Housing for the touch screen on a driverless truck, 300 a year.
- Datum: centre of the glass's front face; x to the viewer's right, y up the glass, depth to the rear.
- Glass 244 x 190 x 2, corners rounded 12, glued in flush. Behind it the screen's case is 228 x 166 and reaches 30 deep. The picture and touch area, 217 x 136, must stay free.
- A USB-C plug points down at x = -75, 46 deep.
- An upright steel back plate closes the housing 78 behind the datum. The glass leans back 5° from it. The plate's side flanges have M3 threads 60 deep, at y = -20 and 60 on both sides.
- The truck's deck leaves 278 of width.
- People press and lean on it; it is in reach of knocks and seen by every user.

The glass needs a sunk seat outside and room for the case inside, so both faces of the wall must be formed. Thermoforming shapes only one of them well. The pod is therefore injection moulded in ABS, with 3 mm walls, and its tool is a real cost at 300 a year.

It is a box open to the rear, 268 x 215 mm at the face. The walls spread by 1° toward the back so that it leaves the tool in one pull. At the back it is about 271 mm wide, inside the deck's 278. The rear edge is slanted 5°, so it meets the upright plate while the screen leans back.

The seat is 2.3 mm deep with 0.3 mm round the glass. The glass takes 2 mm of that depth and a layer of glue 0.3 mm, so the glass lies flush; in a seat of 2 mm it would stand 0.3 mm proud. A ledge 7 mm wide carries the glue and takes the push of a hand. The step inside stands 3 mm outside the seat's edge, so the wall is 3 mm thick where the ledge joins the front too. With the step only 1.5 mm outside, the wall would be 1.7 mm thick there, between the seat's corner and the step, and have under a third of the bending strength. Front edges are rounded 7 mm. The four side holes and the 20 mm cable hole would need slides in the tool, so they are drilled in a jig.

The model, in CadQuery:

```python
"""Screen pod."""

import math
import cadquery as cq


def sin(degrees):
    return math.sin(math.radians(degrees))


def cos(degrees):
    return math.cos(math.radians(degrees))


def tan(degrees):
    return math.tan(math.radians(degrees))


SIDES = (1, -1)
LEG_FRONT = -236
POD_Y, POD_W, POD_H, POD_R, POD_T, POD_TILT, POD_DRAFT = -314, 268, 215, 24, 3, 5, 1
GLASS_W = 244
GLASS_H = 190
GLASS_T = 2
GLASS_SEAT = GLASS_T + 0.3  # depth of the seat, with a layer of glue under the glass
GLASS_LEDGE = 7
X, Y, Z = cq.Vector(1, 0, 0), cq.Vector(0, 1, 0), cq.Vector(0, 0, 1)
CLEAR = {3: 3.4, 4: 4.5, 5: 5.5, 6: 6.6, 8: 9, 10: 11, 12: 13.5}  # ISO 273 medium


def pocket(width, height, depth, radius):
    """A block with rounded corners, from the face of the pod down to a depth."""
    return cq.Workplane("XY").rect(width, height).extrude(-depth).edges("|Z").fillet(radius)


POD_BACK = cq.Plane(
    origin=(0, 0, (POD_Y - LEG_FRONT) / cos(POD_TILT)),
    xDir=(1, 0, 0),
    normal=(0, -sin(POD_TILT), cos(POD_TILT)),
)
POD_CABLE, POD_SIDE_SCREWS, POD_SCREW_DEPTH = (-75, 46), (-20, 60), 60


def pod_wall(x, y, depth, out, d):
    """A hole square to the pod's drafted wall."""
    at = cq.Vector(x, y, -depth) + out * (depth * tan(POD_DRAFT))
    along = out * -cos(POD_DRAFT) - Z * sin(POD_DRAFT)
    return cq.Workplane(cq.Plane(origin=at, normal=along)).circle(d / 2).extrude(2 * POD_T, both=True)


POD_HOLES = [
    *[pod_wall(s * POD_W / 2, y, POD_SCREW_DEPTH, X * s, CLEAR[3]) for s in SIDES for y in POD_SIDE_SCREWS],
    pod_wall(POD_CABLE[0], -POD_H / 2, POD_CABLE[1], Y * -1, 20),
]


def pod_body(wall):
    """The pod's outer body about the middle of its tilted face, or with a wall the room inside it."""
    sections = []
    for depth in (wall, 110):
        grow = depth * tan(POD_DRAFT) - wall
        section = cq.Sketch().rect(POD_W + 2 * grow, POD_H + 2 * grow).vertices().fillet(POD_R + grow)
        sections.append(section.moved(cq.Location(cq.Vector(0, 0, -depth))))
    return (
        cq.Workplane("XY")
        .placeSketch(*sections)
        .loft(ruled=True)
        .faces(">Z")
        .edges()
        .fillet(7 - wall)
        .cut(pocket(GLASS_W + 0.6 + 2 * wall, GLASS_H + 0.6 + 2 * wall, GLASS_SEAT + wall, 12.3 + wall))
    )


pod = (
    pod_body(0)
    .cut(pod_body(POD_T))
    .intersect(cq.Workplane(POD_BACK).rect(400, 400).extrude(200))
    .cut(pocket(GLASS_W - 2 * GLASS_LEDGE, GLASS_H - 2 * GLASS_LEDGE, GLASS_SEAT + 2 * POD_T, 7))
)
for hole in POD_HOLES:
    pod = pod.cut(hole)

result = pod
```
